An equipment bay behind a bulkhead needs a shelf for four cased units and a bare circuit board, 5.9 kg in all, at up to 3 g. The units' feet stand at z 802; the shelf spans 393 mm from the bulkhead to a leaning former and fits between two posts 390 mm apart. The units, each with four M5 threads 12 mm in from its edges, measure 140 × 280, 140 × 70, 90 × 80 and 90 × 70, and the board 110 × 160; the largest also has plugs underneath, for two heavy feeds with 46 mm openings and three smaller ones of 30 mm, and a bundle of leads passes down beside the units through a grommet for a 30 mm hole. All is welded aluminium, 20 a year.

At 3 g the load is about 175 N, so 2 mm sheet is plenty if its edges are stiff. I fold 5052 into a shallow channel, with lips turned down about 30 mm along both sides. The lips alone carry 17 N m at about 29 MPa. They also turn a flat face to the posts. The shelf is 389 mm wide, which leaves 0.5 mm on each side. At 390 mm it would fill the gap between the posts exactly, and folded sheet can easily come out half a millimetre over.

The sheet is laser cut before it is folded, so holes cost little. Each unit gets four 5.5 mm holes and is screwed from below. The board stands on four standoffs in 4.2 mm holes. Under the board and the three smaller units I cut windows, which save weight and leave a rim for the screws. The largest unit gets no window: the openings for its plugs already take about a seventh of its floor, and the rest carries 4.2 of the 5.9 kg.

The ends are plain edges, welded to bulkhead and former.

The model, in build123d:

```python
"""Shelf."""

import math
from build123d import *

LEFT, RIGHT = SIDES = (-1, 1)
FRONT_AXIS, REAR_AXIS = AXES = ((925, 555), (1745, 515))
SHEET = 2
BULKHEAD_X = 1592
REAR_FORMER_AT = (2092, 586)
REAR_FORMER_LEAN = 26
SHELF_Z, SHELF_HALF, SHELF_LIP = 800, 194.5, 30  # 0.5 clear of the post on each side
LOOM_HOLE = 30
SLOT_CORNER = 10
MODULES = 4
WINDOW_RIM = 22
BOXES = {  # x, y, length, width, height
    "Power box": (1760, -35, 140, 280, 90), "Converter": (1760, 150, 140, 70, 40),
    "Flight computer": (1895, -135, 90, 80, 36), "Backup battery": (1900, 145, 90, 70, 60)}
BOX_EDGE = 12
ACTUATOR_FEED, FEED_HOLE = (1805, 0), 46  # under the power box
SERVICE_PLUGS = ((1735, -140), (1785, -140))  # charge socket and isolating plug, reached from below
SHELF_LOOM = (1964, -100)
BOARD_AT = (1900, 8)
BOARD_L = 110
BOARD_W = 160
BOARD_EDGE = 5
CIRCUIT_PITCH, CORES = 35, (-10.5, 4.5, 14.5)  # plus, minus and the signal lead of each circuit, side by side
CLEAR = {3: 3.4, 4: 4.5, 5: 5.5, 6: 6.6, 8: 9, 10: 11}
AFT, ACROSS, UP = Vector(1, 0, 0), Vector(0, 1, 0), Vector(0, 0, 1)


def tan(angle):
    return math.tan(math.radians(angle))


def grid(centre, length, width):
    return [(centre[0] + i * length / 2, centre[1] + j * width / 2) for i in SIDES for j in SIDES]


def drill(holes):
    """Takes holes (mouth, direction, diameter, depth) out of the piece being built."""
    for mouth, way, d, depth in holes:
        add(Solid.make_cylinder(d / 2, depth, Plane(origin=mouth, z_dir=way)), mode=Mode.SUBTRACT)


def folded(plane, points, t):
    """The section of sheet t thick that is bent along these points of its middle, with an inner radius of t."""
    points = [Vector(*p) for p in points]
    ways = [(b - a).normalized() for a, b in zip(points, points[1:])]
    sides = [Vector(-way.Y, way.X) for way in ways]
    mitres = [sides[0], *((a + b) / (1 + a.dot(b)) for a, b in zip(sides, sides[1:])), sides[-1]]
    faces = [[p + m * (way * t / 2) for p, m in zip(points, mitres)] for way in (1, -1)]
    section = Face(Wire.make_polygon(faces[1] + faces[0][::-1]))
    for k, (a, b) in enumerate(zip(ways, ways[1:]), 1):
        inner = int(a.cross(b).Z < 0)
        for corner, radius in ((faces[inner][k], t), (faces[1 - inner][k], 2 * t)):
            section = section.fillet_2d(radius, [section.vertices().sort_by_distance(corner)[0]])
    return plane * section


BAY_X = BULKHEAD_X + SHEET


def rear_former_x(z):
    return REAR_FORMER_AT[0] - (z - REAR_FORMER_AT[1]) * tan(REAR_FORMER_LEAN)


def about(middle, *offsets):
    return [middle + side * offset for side in SIDES for offset in offsets]


def station(x):
    return Plane(origin=(x, 0, 0), x_dir=ACROSS, z_dir=AFT)


SHELF_TOP = SHELF_Z + SHEET
BOX_HOLES = [hole for x, y, length, width, _ in BOXES.values() for hole in grid((x, y), length - 2 * BOX_EDGE, width - 2 * BOX_EDGE)]
BOARD_HOLES = grid(BOARD_AT, BOARD_L - 2 * BOARD_EDGE, BOARD_W - 2 * BOARD_EDGE)
LANES = [(k - MODULES / 2 - 0.5) * CIRCUIT_PITCH for k in range(MODULES + 2)]  # one for each cable circuit; the outermost two place the heavy feeds
REAR_FEEDS = [(REAR_AXIS[0], y) for y in about(0, LANES[-1] + sum(CORES[:2]) / 2)]


def upright_holes(centres, d, z):
    return [(Vector(x, y, z), UP, d, SHEET) for x, y in centres]


top, side = SHELF_Z + SHEET / 2, SHELF_HALF - SHEET / 2
section = [(-side, top - SHELF_LIP), (-side, top), (side, top), (side, top - SHELF_LIP)]
with BuildPart() as shelf:
    extrude(folded(station(BAY_X), section, SHEET), amount=rear_former_x(SHELF_TOP) - BAY_X, dir=AFT)
    with BuildSketch(Plane.XY.offset(SHELF_Z)):
        for x, y, length, width, *_ in [(*BOARD_AT, BOARD_L, BOARD_W), *(box for name, box in BOXES.items() if name != "Power box")]:
            with Locations((x, y)):
                RectangleRounded(length - 2 * WINDOW_RIM, width - WINDOW_RIM, SLOT_CORNER)
    extrude(amount=SHEET, mode=Mode.SUBTRACT)
    drill(upright_holes(BOX_HOLES, CLEAR[5], SHELF_Z) + upright_holes(BOARD_HOLES, 4.2, SHELF_Z))
    drill(upright_holes([ACTUATOR_FEED, *SERVICE_PLUGS, SHELF_LOOM], LOOM_HOLE, SHELF_Z) + upright_holes(REAR_FEEDS, FEED_HOLE, SHELF_Z))

result = shelf.part
```
